The frame carries the working parts of a 30 g toy quadcopter, between a belly shell and a roof. Sizes in mm; floor z 0, nose toward -y.
- Motors: 6.0 diameter, 15 long, front faces at z 22.8, at (±26.5, ±25.5). Thrust 0.13 N each. Two 0.5 leads run inward from each.
- Belly shell: meets it at z 16. Screws of 1.4 rise at (±13.7, ±14.9), joint at z 14.95.
- Flight board: 18.4 x 40.1, underside z 17.8, screws at (±7.3, -16.4) and (±7.3, 18.8). Motor plugs enter from below at (±4.8, ±10.3).
- Roof: screws pass up at (±7.2, -20.4) and (±7.3, 18.8).
- Cell: 15 x 29 x 7.5, base z 4, middle y -2.8, under a 2 mm foam pad.
- Camera: 6 x 6, lens front at (0, -26.6, 10.5), looking 15° down.
- Lamp board: 14.4 x 3.9 x 0.8, upright at y -24.2.
- Rotor guards: two barbed tangs each, 1.5 wide, 1.0 thick, 4.12 from the motor's axis, at 90° either side of an outward line at 42° to x.
- Battery door: under the cell, top at z 4, front edge at y -18.85. Its 2.2 hinge pins lie at y 19.1, z 5.15, from x 4.2 to 5.9 on either side, in bearings of the belly shell that are open on top; the frame keeps them down. Its sprung latch, 9 wide, rises in front of the cell to z 14.25, between y -22.55 and -17.5.
- Cell's plug and socket: joined, 11.5 long, 3.4 thick and 5.8 high, across the craft behind the cell, middle at (0, 14.85, 9.4).
- Switch knob: its fork, 4.3 wide and 1.9 high, passes over the tail wall at z 20.45 and slides 2 along x.
- Light strip: 17.9 wide, across the nose, back at y -27.05, top at z 19.25; the frame backs it, and its ledge, 12.4 wide, rests 1 deep on the frame's deck.
- Survives 1 m falls; 200,000 a year.

Everything has to hang on one piece, so I mould it in ABS as a 0.95 mm deck with four arm tops and motor caps. A straight-pull mould makes it: the cap windows and arm mouths are formed where its halves shut on each other at 3 degrees.

Each cap grips its can on four narrow ribs at 5.95 mm, a light press, and stops it with a 1.2 mm top. Two lugs per cap have slots for the guard's tangs and notches for the barbs.

A tray at z 12.9 roofs the cell. That leaves 8.9 mm for a 7.5 mm cell, so the foam is squeezed to 1.4. Four gaps in the tray let the motor plugs go straight up into their sockets.

Two ribs in each arm have tapered 1.0 mm slots, in which both leads wedge side by side. Cheeks under the deck hold the camera at its angle, and slotted posts hold the lamp board. The arm bosses have 1.1 mm pilots for the 1.4 screws.

The part in build123d (millimetres):

```python
"""Frame."""

import functools
import math
from build123d import *

MOTOR_X, MOTOR_Y = 26.5, 25.5
SEAM = 16  # where the lower shell meets frame and canopy
WALL, TUB_WALL = 0.95, 1.1
DRAFT = 0.6
LEAN = math.tan(math.radians(DRAFT))
SHUT_DRAFT = 3  # where the mould's halves slide shut on each other in a window
SHUT_LEAN = math.tan(math.radians(SHUT_DRAFT))
TUB = [(2.9, -25.8, 7.5, 9.9, 8.8, 23.3, 2, 2.2), (10, -28.5, 9.3, 11.9, 9.9, 23.8, 1.8, 2.3), (SEAM, -29.4, 10.2, 13, 10.6, 24, 1.6, 2.4)]
WAIST_Y, TAIL_BULGE = -1, 0.4
BELLY = TUB[0][0]
FLOOR = BELLY + TUB_WALL
TAIL_EDGE, TAIL_FROM = 19.8, 15.5  # behind the rear arms the canopy ends on the frame's tail wall
STRIP_H = 3.3
STRIP_BACK = -27.05
PORT_Y = -28.8
PORT_Z = 9.9
PORT_TILT = 15
ARM_ANGLE = 39
ARM = [(0, 17.7, (1.3, 1.6), (2.2, 2.3), (1.5, 1.5)), (28, 20.4, (3.4, 3.3), (6.5, 4.6), (5.6, 3.8))]
ARM_CREASE, ARM_BOTTOM = 16.8, 12.8
ARM_END_X = 9.4
ARM_SCREW_S, ARM_SCREW_N, ARM_SCREW_SEAT = 16.6, 0.2, 14
LEAD_CLIPS, CLIP_SLOT = [(6, 0.35), (13.4, 2)], 1  # slotted ribs grip the motor's leads above the seam: along the arm, toward the waist
POD_ANGLE, POD_R, CAP_R, CAP_TOP, CAP_HOLE = 42, 4.2, 4.12, 24, 4
WINDOW_W = 2.7
CAP_SILL = 19.4
CAP_SHUT_R = 3.28  # the cap's windows notch its top so that the mould needs no slides
LUG_W, LUG_R, LUG_CORNER, LUG_Z = 2.9, 6.25, 0.7, (16.8, 19.6)
SLOT_R = 5.45
SLOT_W = 1.5
BARB_R = 3.8
CATCH_Z = 17.9
BARB_ANGLE = 35  # from the level
BARB_FALL = math.tan(math.radians(BARB_ANGLE))
MOTOR_D = 6
MOTOR_TOP = CAP_TOP - 1.2
SEAT_D, SEAT_RIB_ARC, MOTOR_BORE = 5.95, 8, 6.08  # four narrow ribs grip the can lightly; the cap's top and a ledge in the belly shell trap it
COLLAR_R = (4.12, 5.4)
SCREW_D = 1.4
PILOT = 1.1
CLEAR = 1.6
BOSS_D = 3
SHORT_SCREW = 4
DECK_TOP = SEAM + WALL
TRAY_X, TRAY_FRONT, TRAY_BOTTOM = 7.75, -14.6, 12.9
TRAY_TOP = TRAY_BOTTOM + WALL
SKIRT_Y, SKIRT_BOTTOM, PLUG_GAP_Y = (-8, 3), 9.9, (8.2, 11.9)
TAIL_GAP_X, TAIL_GAP_Y, TAIL_SLOT_X, TAIL_SLOT_Y = 8.4, 17.1, 3.7, 21.4
BOARD_Y = (-18.4, 21.7)
BOARD_Z = 17.8
BOARD_T = 0.8
BOARD_TOP = BOARD_Z + BOARD_T
BOARD_SCREWS = [(side * 7.3, -16.4) for side in (-1, 1)]
TAIL_SCREWS = [(side * 7.3, 18.8) for side in (-1, 1)]  # these also clamp the board
NOSE_SCREWS = [(side * 7.2, -20.4) for side in (-1, 1)]
MOTOR_SOCKET = (7, 10.3)
EZ_LONG = 4.5
SWITCH_W = 3.7
SWITCH_TRAVEL = 2
LEVER_MID = BOARD_TOP + SWITCH_W / 2
KNOB_Y = 25.2
FORK_W = 4.3
FORK_H = 1.9
LEVER_SILL, LEVER_HEAD = (LEVER_MID + side * (FORK_H / 2 + 0.3) for side in (-1, 1))  # the fork's window in frame and canopy
LAMP_W = 14.4
LAMP_Y = -23.8
CAMERA_W = 6
CAMERA_T = 2.6
BARREL_LONG = 1.2
CAMERA_BACKSET = 2.3
RIBBON_W, RIBBON_SLOT_Y, BRACKET_Y, BRACKET_BOTTOM = 4, (-23.3, -21.5), (-26, -21.9), 11.2
CELL_LONG = 29
CELL_Y = -2.8
CELL_FRONT, CELL_REAR = CELL_Y - CELL_LONG / 2, CELL_Y + CELL_LONG / 2
BULKHEAD_X, BULKHEAD_Y = 6.3, (CELL_REAR + 0.2, CELL_REAR + 1.25)  # parts the cell's bay from the pocket for its plug
BT_W = 5.8
BT_LONG = 7
BT_GRIP = 4.5
BT_AT = (-(BT_LONG + BT_GRIP) / 2, 14.85, 9.4)  # the back of the socket, which lies on edge across the pocket
DOOR_TOP = FLOOR
DOOR_GAP = 0.2
HINGE_Y = 19.1
PIN_D = 2.2
EAR_X = (1.2, 4.2)
PIN_X = 5.9
HINGE_Z = FLOOR + PIN_D / 2 + 0.05
BEARING_TOP = HINGE_Z + PIN_D / 2 + 0.2
LATCH_W = 9
CENTRED_ON = (Align.CENTER, Align.CENTER, Align.MIN)
POD = Location((MOTOR_X, MOTOR_Y, 0), (0, 0, POD_ANGLE))
PORT = Plane((0, PORT_Y, PORT_Z), x_dir=(1, 0, 0), z_dir=(0, -math.cos(math.radians(PORT_TILT)), -math.sin(math.radians(PORT_TILT))))


def block(xs, ys, zs, taper=0):
    """A block between these limits that stands on zs[0] and narrows by taper degrees toward zs[1]."""
    with BuildPart() as part:
        with BuildSketch(Plane.XY.offset(zs[0])):
            with Locations((sum(xs) / 2, sum(ys) / 2)):
                Rectangle(abs(xs[1] - xs[0]), abs(ys[1] - ys[0]))
        if taper:
            less = 2 * abs(zs[1] - zs[0]) * math.tan(math.radians(taper))
            with BuildSketch(Plane.XY.offset(zs[1])):
                with Locations((sum(xs) / 2, sum(ys) / 2)):
                    Rectangle(abs(xs[1] - xs[0]) - less, abs(ys[1] - ys[0]) - less)
            loft(ruled=True)
        else:
            extrude(amount=zs[1] - zs[0])
    return part.part


def post(at, d, zs, taper=0):
    """A round post of diameter d at zs[0] that narrows by taper degrees toward zs[1]."""
    high, base = abs(zs[1] - zs[0]), Plane((*at, zs[0]), z_dir=(0, 0, zs[1] - zs[0]))
    return Solid.make_cone(d / 2, d / 2 - high * math.tan(math.radians(taper)), high, base) if taper else Solid.make_cylinder(d / 2, high, base)


def turned(profile):
    """The solid of a profile (radius, height) about z."""
    with BuildPart() as part:
        with BuildSketch(Plane.XZ):
            Polygon(*profile, align=None)
        revolve()
    return part.part


def pilot(at, mouth, floor):
    """A tapping screw's hole with its lead-in and its draft."""
    lead = mouth + math.copysign(0.25, floor - mouth)
    flare = abs(floor - lead) * LEAN / 2
    return turned([(0, mouth), (SCREW_D / 2 + 0.05, mouth), (PILOT / 2 + flare, lead), (PILOT / 2 - flare, floor), (0, floor)]).moved(Location((*at, 0)))


def sides(*shapes):
    return [copy for shape in shapes for copy in (shape, shape.mirror(Plane.YZ))]


def corners(*shapes):
    return [copy for shape in sides(*shapes) for copy in (shape, shape.mirror(Plane.XZ))]


def slant(rows, k, column):
    """How much more than its thickness a wall measures along that column, where it leans."""
    a, b = rows[max(k - 1, 0)], rows[min(k + 1, len(rows) - 1)]
    return math.hypot(1, (b[column] - a[column]) / (b[0] - a[0]))


def plan(rows, k, inset):
    """The body's outline at one height: a flat nose, bowed flanks and a bowed tail."""
    z, nose, nose_w, waist_w, tail_w, tail, nose_r, tail_r = rows[k]
    nose, nose_w, waist_w, tail_w, tail = (size - math.copysign(inset, size) * slant(rows, k, column) for column, size in enumerate((nose, nose_w, waist_w, tail_w, tail), 1))
    with BuildSketch(Plane.XY.offset(z)) as outline:
        with BuildLine():
            Line((-nose_w, nose), (nose_w, nose))
            ThreePointArc((nose_w, nose), (waist_w, WAIST_Y), (tail_w, tail))
            ThreePointArc((tail_w, tail), (0, tail + TAIL_BULGE), (-tail_w, tail))
            ThreePointArc((-tail_w, tail), (-waist_w, WAIST_Y), (-nose_w, nose))
        make_face()
        fillet(outline.vertices().group_by(Axis.Y)[-1], tail_r - inset)
        fillet(outline.vertices().group_by(Axis.Y)[0], nose_r - inset)
    return outline.sketch


def on_arm(s, n=0, z=0):
    """The point s along the rear left arm from its motor, n toward the waist."""
    c, si = math.cos(math.radians(ARM_ANGLE)), math.sin(math.radians(ARM_ANGLE))
    return Vector(MOTOR_X - s * c + n * si, MOTOR_Y - s * si - n * c, z)


def across_arm(s):
    return Plane(on_arm(s), x_dir=on_arm(0, 1) - on_arm(0), z_dir=on_arm(1) - on_arm(0))


def upper_arm(inset=0):
    """The arm above the seam: a flat top, two shoulders and two short flanks. A room or notch reaches below the seam."""
    with BuildPart() as part:
        for s, top, (top_a, top_b), (seam_a, seam_b), _ in ARM:
            low, flare, knee = SEAM - bool(inset), 0.04, 0.42 * inset
            with BuildSketch(across_arm(s)):
                Polygon((seam_a - inset + flare * (SEAM - low), low), (seam_a - inset - flare * (ARM_CREASE - knee - SEAM), ARM_CREASE - knee), (top_a - knee, top - inset),
                        (knee - top_b, top - inset), (inset - seam_b + flare * (ARM_CREASE - knee - SEAM), ARM_CREASE - knee), (inset - seam_b - flare * (SEAM - low), low), align=None)
        loft(ruled=True)
    return part.part


def lower_arm(inset=0):
    """The belly shell's arm below the seam. Here it only bounds the boss for the arm's screw."""
    floor = ARM_BOTTOM + 1.25 * inset
    with BuildPart() as part:
        for s, _, _, (seam_a, seam_b), (low_a, low_b) in ARM:
            with BuildSketch(across_arm(s)) as section:
                Polygon((seam_a - inset, SEAM), (inset - seam_b, SEAM), (0.8 * inset - low_b, floor), (low_a - 0.8 * inset, floor), align=None)
                if not inset:
                    fillet(section.vertices().group_by(Axis.Y)[0], 0.5)
        loft(ruled=True)
    return part.part


ARM_SCREW = on_arm(ARM_SCREW_S, ARM_SCREW_N)
ARM_SCREW_AT = (ARM_SCREW.X, ARM_SCREW.Y)
ARM_BOSS_JOINT = ARM_SCREW_SEAT + WALL
CAMERA_FACE = PORT.offset(-CAMERA_BACKSET)


@functools.cache
def cap():
    """The pod above the seam, solid, with the guard's two lugs."""
    with BuildPart() as part:
        with Locations((0, 0, SEAM)):
            Cone(POD_R, CAP_R, CAP_TOP - SEAM, align=CENTRED_ON)
        fillet(part.edges().sort_by(Axis.Z)[-1], 0.35)
        with BuildSketch(Plane.XY.offset(LUG_Z[0])):
            RectangleRounded(LUG_W, 2 * LUG_R, LUG_CORNER)
        extrude(amount=LUG_Z[1] - LUG_Z[0], taper=DRAFT)
    return part.part


def cap_shut():
    """The cone on which the mould's halves meet in the cap's windows."""
    low, high = SEAM - 1, CAP_TOP + 1
    return turned([(0, low), (CAP_SHUT_R + (CAP_SILL - low) * LEAN, low), (CAP_SHUT_R, CAP_SILL), (CAP_SHUT_R - (high - CAP_SILL) * SHUT_LEAN, high), (0, high)])


def cap_room():
    """The motor's seat with its lead-in, the hub's hole, two windows and the slots and notches for the guard's tangs."""
    mouth = MOTOR_BORE / 2 + (MOTOR_TOP - SEAM) * LEAN
    along, across = (-LUG_R, LUG_R), (-WINDOW_W / 2, WINDOW_W / 2)
    with BuildPart() as part:
        add(block(along, across, (SEAM - 1, MOTOR_TOP), DRAFT) & cap_shut())
        add(block(along, across, (CAP_SILL, CAP_TOP + 1), -DRAFT) - cap_shut())
        add(turned([(0, SEAM - 1), (mouth + 0.15, SEAM - 1), (mouth + 0.15, SEAM), (mouth, SEAM + 0.3), (MOTOR_BORE / 2, MOTOR_TOP), (CAP_HOLE / 2, MOTOR_TOP),
                    (CAP_HOLE / 2, CAP_TOP + 1), (0, CAP_TOP + 1)]))
        with BuildSketch(Plane.XZ.rotated((0, 0, 45 - SEAT_RIB_ARC / 2))):
            Polygon((mouth + 0.2, SEAM + 0.1), (MOTOR_D / 2 + 0.02, SEAM + 0.7), (SEAT_D / 2, MOTOR_TOP - 2.8), (SEAT_D / 2, MOTOR_TOP), (mouth + 0.2, MOTOR_TOP), align=None)
        rib = revolve(revolution_arc=SEAT_RIB_ARC, mode=Mode.PRIVATE)
        with PolarLocations(0, 4):
            add(rib, mode=Mode.SUBTRACT)
        # Slot through each lug, and the notch under it, whose ceiling slopes like the barb's back
        wall, back = COLLAR_R[0], BARB_R - 0.05
        slot = block((-SLOT_W / 2, SLOT_W / 2), (wall, SLOT_R), (CATCH_Z, LUG_Z[1]), -DRAFT)
        with BuildSketch(Plane.YZ):
            Polygon((0, CATCH_Z - wall * BARB_FALL), (wall, CATCH_Z), (LUG_R, CATCH_Z), (LUG_R, CATCH_Z - wall * BARB_FALL), align=None)
        notch = extrude(amount=LUG_W, both=True, mode=Mode.PRIVATE) & block((-SLOT_W / 2, SLOT_W / 2), (back, SLOT_R), (CATCH_Z, SEAM), -DRAFT)
        with PolarLocations(0, 2):
            add([slot, notch])
    return part.part


def outboard(shape):
    """What of an arm lies outside the flight board. Its mouth leans, for the mould's halves shut there."""
    return shape.split(Plane((ARM_END_X, 0, SEAM), z_dir=(1, 0, -SHUT_LEAN)))


def tray_pocket():
    """The room under the flight board. Behind the tray it is open down to the pocket for the cell's plug."""
    with BuildPart() as part:
        add(block((-TRAY_X, TRAY_X), (TRAY_FRONT, TAIL_GAP_Y - 1), (TRAY_TOP, DECK_TOP), -SHUT_DRAFT))
        add(block((-TAIL_GAP_X, TAIL_GAP_X), (BULKHEAD_Y[1], TAIL_GAP_Y), (SEAM, DECK_TOP)))
        add(block((-TAIL_SLOT_X, TAIL_SLOT_X), (BULKHEAD_Y[1], TAIL_SLOT_Y), (SEAM, DECK_TOP)))
    return part.part


def plug_gap():
    """A motor's plug is pushed straight up into its socket through this gap in the tray."""
    return block((MOTOR_SOCKET[0] - EZ_LONG - 0.2, ARM_END_X + 0.3), PLUG_GAP_Y, (TRAY_BOTTOM, DECK_TOP), DRAFT)


def lead_clip(s, n):
    """A rib across the upper arm; the motor's two leads are wedged side by side in its slot."""
    rib = block((-0.5, 0.5), (-LUG_R, LUG_R), (CAP_SILL, SEAM), DRAFT) - block((-1, 1), (-CLIP_SLOT / 2, CLIP_SLOT / 2), (SEAM, CAP_SILL), 2)
    return rib.moved(Location(on_arm(s, n), (0, 0, ARM_ANGLE))) & upper_arm(WALL / 2)


def camera_bracket():
    """One of two cheeks under the deck. The camera lies against their steps with its back and its top, and the ribbon leaves between them."""
    with BuildPart() as part:
        add(block((RIBBON_W / 2 + 0.2, CAMERA_W / 2 + 0.1 + WALL), BRACKET_Y, (SEAM, BRACKET_BOTTOM), DRAFT))
        with BuildSketch(CAMERA_FACE.offset(-BARREL_LONG - CAMERA_T)):
            with Locations((0, CAMERA_W / 2)):
                Trapezoid(CAMERA_W + 0.2, CAMERA_W, 89.2, align=(Align.CENTER, Align.MAX))
        extrude(amount=CAMERA_W, mode=Mode.SUBTRACT)
    return part.part


def lever_notch(zs):
    half = (FORK_W + SWITCH_TRAVEL) / 2 + 0.4
    return block((-half, half), (BOARD_Y[1], KNOB_Y + 2), zs)


@functools.cache
def make_frame():
    with BuildPart() as frame:
        # Deck and tail wall
        extrude(plan(TUB, 2, WALL + 0.1), amount=WALL, dir=(0, 0, 1))
        split(bisect_by=Plane.XZ.offset(-STRIP_BACK - 0.05), keep=Keep.BOTTOM)
        add(tail_band())
        add(corners(outboard(upper_arm()), cap().moved(POD)))
        add(corners(outboard(upper_arm(WALL)), cap_room().moved(POD)), mode=Mode.SUBTRACT)
        # Tray over the cell, its skirts, the cell's stops and the legs that hold the door's pins down
        add(block((-TRAY_X - WALL - 0.05, TRAY_X + WALL + 0.05), (TRAY_FRONT - WALL - 0.05, BULKHEAD_Y[1]), (SEAM, TRAY_BOTTOM), DRAFT))
        add(sides(block((TRAY_X, TRAY_X + WALL), SKIRT_Y, (TRAY_BOTTOM, SKIRT_BOTTOM), DRAFT)))
        add(block((-BULKHEAD_X, BULKHEAD_X), [y - 0.05 for y in BULKHEAD_Y], (TRAY_BOTTOM, BT_AT[2] - BT_W / 2), DRAFT))
        for deep, foot in ((1.35, DOOR_TOP), (3.1, FLOOR + 1.5)):  # the front stops also stop the door
            add(sides(block((LATCH_W / 2 + 0.2, LATCH_W / 2 + 1.35), (CELL_FRONT - deep, CELL_FRONT - 0.15), (SEAM, foot), DRAFT)))
        add(sides(block((EAR_X[1] + DOOR_GAP, PIN_X - 0.25), (HINGE_Y - 1.2, HINGE_Y + 1.2), (SEAM, BEARING_TOP), DRAFT)))
        add(tray_pocket(), mode=Mode.SUBTRACT)
        add(corners(plug_gap()), mode=Mode.SUBTRACT)
        # Clips for the motors' leads, the camera's bracket and the slot for its ribbon
        add(corners(*[lead_clip(*at) for at in LEAD_CLIPS]))
        add(sides(camera_bracket()))
        add(block((-RIBBON_W / 2 - 0.2, RIBBON_W / 2 + 0.2), RIBBON_SLOT_Y, (SEAM, DECK_TOP)), mode=Mode.SUBTRACT)
        add(lever_notch((LEVER_SILL, TAIL_EDGE)), mode=Mode.SUBTRACT)
        # Bosses for the arms' screws, the board's and the canopy's
        add(corners(post(ARM_SCREW_AT, BOSS_D - 0.1, (ARM_BOSS_JOINT, CAP_SILL + 1), -DRAFT) & (upper_arm(WALL / 2) + lower_arm())))
        add(corners(pilot(ARM_SCREW_AT, ARM_BOSS_JOINT, ARM_SCREW_SEAT + SHORT_SCREW + 0.5)), mode=Mode.SUBTRACT)
        for at in BOARD_SCREWS:
            add([post(at, BOSS_D, (SEAM, BOARD_Z), DRAFT), post(at, BOSS_D, (SEAM, BOARD_TOP - SHORT_SCREW - 0.6), DRAFT)])
            add(pilot(at, BOARD_Z, BOARD_TOP - SHORT_SCREW - 0.6), mode=Mode.SUBTRACT)
        add([post(at, BOSS_D + 0.3, (SEAM, BOARD_Z), DRAFT) for at in TAIL_SCREWS])
        add([post(at, CLEAR, (SEAM, BOARD_Z)) for at in TAIL_SCREWS + NOSE_SCREWS], mode=Mode.SUBTRACT)
        # Slotted posts hold the lamp board and back the light strip
        add(sides(block((LAMP_W / 2 - 0.8, LAMP_W / 2 + 1.1), (STRIP_BACK + 0.05, LAMP_Y + 1), (DECK_TOP, SEAM + STRIP_H))))
        add(block((-LAMP_W / 2 - 0.1, LAMP_W / 2 + 0.1), (LAMP_Y - BOARD_T - 0.1, LAMP_Y + 0.1), (DECK_TOP, TAIL_EDGE)), mode=Mode.SUBTRACT)
    return frame.part


def tail_band():
    """The frame's wall round the tail, flush with the lower shell."""
    rise, lean = TAIL_EDGE - SEAM, 0.06
    with BuildPart() as part:
        loft([plan(TUB, 2, 0), plan(TUB, 2, lean).moved(Location((0, 0, rise)))], ruled=True)
        loft([plan(TUB, 2, WALL + 0.15), plan(TUB, 2, WALL + 0.15 - lean).moved(Location((0, 0, rise)))], ruled=True, mode=Mode.SUBTRACT)
        split(bisect_by=Plane.XZ.offset(-TAIL_FROM), keep=Keep.BOTTOM)
    return part.part


result = make_frame()
```
